At 150 a year, we need the front wall of a flat fuel tank that lies between the two base rails of a generator set. From the base's underside, the tank's floor is 3 mm thick, its lid lies at 197 to 200 mm, the rails stand 1,000 mm apart and 290 mm high, and a floor sheet passes over at 292 mm; another plate stands 25 mm ahead, and the tank's nearest baffle 364 mm behind. The wall must hold diesel at a leak test of 20 kPa, and must also close the front of the tray that the lid forms, 3,094 mm long, which has to keep 100 L of leaked oil, coolant or fuel on board.

Two jobs fall to one plate: it ends the tank, and above the lid it ends the spill tray. It is a plain rectangle of 3 mm S235, 1,000 × 290 mm, laser cut and welded to floor, sides, lid and rails.

The height follows from the tray. 100 L over 3,094 × 1,000 mm stand 32 mm deep, and the plate rises 90 mm above the lid, which leaves 58 mm for a base that is not level. It ends flush with the rails, 2 mm under the floor sheet.

For the tank itself 3 mm is enough. Between floor and lid the plate spans 194 mm, so with rigidly held edges the leak test would give 0.02 × 194² / (2 × 3²) = 42 MPa. But floor and lid are 3 mm sheets too, and span up to 364 mm to the nearest baffle; they bow more, and bend the plate's edges with them. At most that gives 0.02 × 364² / (2 × 3²) = 147 MPa, still well below the 235 MPa at which S235 yields. It needs no fold or rib. It has no holes either, so only its edge welds have to be tight.

The part in CadQuery (millimetres):

```python
"""Tank front. It stands above the lid, which makes the lid a spill tray."""

import cadquery as cq

BASE_H = 290
RAIL_WEB = 500
TANK_T = 3

result = cq.Workplane("XY").box(TANK_T, 2 * RAIL_WEB, BASE_H, centered=(False, True, False))
```
